A robot's torso leans on a cross joint, moved by two push rods that come down behind it. The rods need a fixed lever on the yoke under the joint. Datum: the cross's centre; x sideways, y back, z up.

- Yoke: a lug with its rear face at y = 46, reaching to x = ±33, with M8 threads at (±24, −3).
- In the middle of that face a pivot's head, 22 mm across, stands out to y = 54. The pivot is fitted before the lever.
- Rod ends: ball centres at (±52, 88, 0), with spacers 22 mm wide along x and M8 screws.
- Load: up to 2.9 kN from each rod, up or down, together or opposed.
- The torso's underside is at z = 45 and reaches back to y = 58, with a 12 mm tube below it at y = 35, z = 36. It leans back 20° and rolls 20° at once, and must pass over the lever.

Three are needed a year.

Rods on both sides and a pivot head in the middle suggest a U: two legs bolted to the lug, joined behind by a bar that carries the rods. The gap between the legs is 30 mm, well clear of the 22 mm head.

The piece is milled from 24 mm plate. The bar's ends, 22 mm deep, stop at x = ±41, where the spacers sit, and have M8 threads. These open into the bores for the fixing screws' heads after about 10 mm, which is still enough in 7075-T6.

Pushing down together, the rods load the joint with 5.8 kN × 42 mm = 244 Nm. With 9 mm from the screws to the lower edge, that is about 14 kN a screw, within what an M8 of class 8.8 bears. The legs see about 140 MPa, comfortable in 7075-T6. The heads are sunk through the bar, so only 26 mm is clamped.

Opposed, the rods twist the joint with 2.9 kN × 104 mm = 302 Nm, which is 6.3 kN across each screw, as these stand 48 mm apart. Tightened to 17 kN, an M8 holds only about 2.6 kN by friction (0.15), so with screws alone the lever would slip in its 9 mm holes. A steel sleeve round each screw, 12 mm across, 9 mm in the bore and 9.5 mm long, therefore takes the twist, with 127 MPa of shear in the sleeve and 110 MPa on its seats. Each leg has a seat for it, 5 mm deep and 0.03 mm wider than the sleeve. The yoke's designer is asked for the same seats round the lug's threads; in both pieces they stand 48 ± 0.02 mm apart, so that both sleeves enter. An M8 × 40 still finds 9 mm of thread behind them.

The legs' tops slope down outward at 20°, the angle at which the torso rolls over them.

CAD program (build123d, mm):

```python
"""Waist lever. Takes both push rods"""

import math
from build123d import *

PITCH = {3: 0.5, 4: 0.7, 5: 0.8, 6: 1, 8: 1.25, 10: 1.5, 12: 1.75}  # ISO 261
CLEAR = {3: 3.4, 4: 4.5, 5: 5.5, 6: 6.6, 8: 9, 10: 11, 12: 13.5}  # ISO 273
HEAD_ROOM = {3: 6.5, 4: 8, 5: 10, 6: 11, 8: 15, 10: 18}  # DIN 974 counterbores
CASE_T = 22
DRIVE_L = 41
RIB_Y = 30
LUG_T = 15
GIMBAL_Y = RIB_Y + 1 + LUG_T
CRANK = 88
BALL_W = 22
BALL_Z = DRIVE_L - BALL_W / 2
LUG_R = 16


def polar(r, angle, x=0, y=0):
    return x + r * math.cos(math.radians(angle)), y + r * math.sin(math.radians(angle))


def face(axis, at):
    """The plane at that coordinate, looking along axis ("+x" to "-z"). Its own x and y are the other two of x, y, z in that order; on "-x", "+y" and "-z" the second is turned round."""
    k, sign = "xyz".index(axis[1]), int(axis[0] + "1")
    return Plane([at * (i == k) for i in range(3)], x_dir=(k == 0) * Vector(0, 1, 0) + (k > 0) * Vector(1, 0, 0), z_dir=[sign * (i == k) for i in range(3)])


def spots(axis, at, points):
    """Places on that face, z outward; points are given in the two other coordinates, in the order x, y, z."""
    k, plane = "xyz".index(axis[1]), face(axis, at)
    return [Plane([*p[:k], at, *p[k:]], x_dir=plane.x_dir, z_dir=plane.z_dir).location for p in points]


def outline(points):
    """A flat face from corners (u, v) or (u, v, radius)."""
    with BuildSketch(mode=Mode.PRIVATE) as sketch:
        with BuildLine():
            Polyline(*[p[:2] for p in points], close=True)
        make_face()
        for p in points:
            if len(p) > 2 and p[2]:
                fillet(sketch.vertices().sort_by_distance((p[0], p[1], 0))[0], p[2])
    return sketch.sketch.face()


def pad(shape, axis, a, b, mode=Mode.ADD):
    """Extrudes a flat face along "x", "y" or "z" from a to b. Its u and v are the two other coordinates, in the order x, y, z."""
    plane = {"x": Plane.YZ.offset(a), "y": Plane.XZ.offset(-a), "z": Plane.XY.offset(a)}[axis]
    extrude(shape.moved(plane.location), b - a, dir=[float(axis == k) for k in "xyz"], mode=mode)


def pocket(shape, axis, a, b):
    pad(shape, axis, a, b, Mode.SUBTRACT)


def spun(points):
    """The solid that a half section (radius, z) or (radius, z, chamfer) makes about z."""
    line = []
    for k, p in enumerate(points):
        here = Vector(p[0], 0, p[1])
        if len(p) > 2:
            line += [here + (Vector(q[0], 0, q[1]) - here).normalized() * p[2] for q in (points[k - 1], points[(k + 1) % len(points)])]
        else:
            line.append(here)
    return Solid.revolve(Face(Wire.make_polygon(line)), 360, Axis.Z)


def turned(points, places=(Location(),), mode=Mode.ADD):
    """Revolves a half section, at each of the places."""
    shape = spun(points)
    add([shape.moved(at) for at in places], mode=mode)


def tapped(places, m, depth):
    """Blind thread, with the tap drill three pitches deeper."""
    core, end = (m - PITCH[m]) / 2, -depth - 3 * PITCH[m]
    turned([(0, 0), (m / 2, 0), (m / 2, -depth), (core, -depth), (core, end), (0, end)], places, Mode.SUBTRACT)


def counterbored(places, m, head, depth):
    big, small = HEAD_ROOM[m] / 2, CLEAR[m] / 2
    turned([(0, 0), (big, 0), (big, -head), (small, -head), (small, -depth), (0, -depth)], places, Mode.SUBTRACT)


LEVER_X = CASE_T + BALL_Z - BALL_W / 2
WAIST_LEVER_SCREWS, LEVER_GRIP = [(-24, -3), (24, -3)], 26
SLEEVE_D, SLEEVE_SEAT, SLIP = 12, 5, 0.03  # a steel sleeve round each screw takes the rods' twist; its other half sits in the yoke's lug
WAIST_TILT = 20  # each way, in pitch and in roll


def sloped_shoulders(y0, y1):
    """The torso's hoop and base roll over them while it leans back"""
    u, v = polar(LUG_R - 2, 90 - WAIST_TILT)
    for side in (-1, 1):
        ends = [polar(reach, -WAIST_TILT, u, v) for reach in (-4, LEVER_X)]
        pocket(outline([(side * x, z) for x, z in (*ends, (ends[1][0], ends[0][1]))]), "y", y0, y1)


r = 11
half = [(15, CRANK - r - 8, 8.5), (15, GIMBAL_Y), (33, GIMBAL_Y), (33, CRANK - r - 10, 10), (LEVER_X, CRANK - r, 2), (LEVER_X, CRANK + r, 2)]
with BuildPart() as part:
    pad(outline(half + [(-p[0], *p[1:]) for p in half[::-1]]), "z", -12, 12)
    sloped_shoulders(GIMBAL_Y, GIMBAL_Y + LEVER_GRIP)
    counterbored(spots("+y", CRANK + r, WAIST_LEVER_SCREWS), 8, CRANK + r - GIMBAL_Y - LEVER_GRIP, CRANK + r - GIMBAL_Y)
    seat = (SLEEVE_D + SLIP) / 2
    turned([(0, 0), (seat, 0), (seat, -SLEEVE_SEAT), (0, -SLEEVE_SEAT)], spots("-y", GIMBAL_Y, WAIST_LEVER_SCREWS), Mode.SUBTRACT)
    tapped(spots("+x", LEVER_X, [(CRANK, 0)]) + spots("-x", -LEVER_X, [(CRANK, 0)]), 8, 15)

result = part.part
```
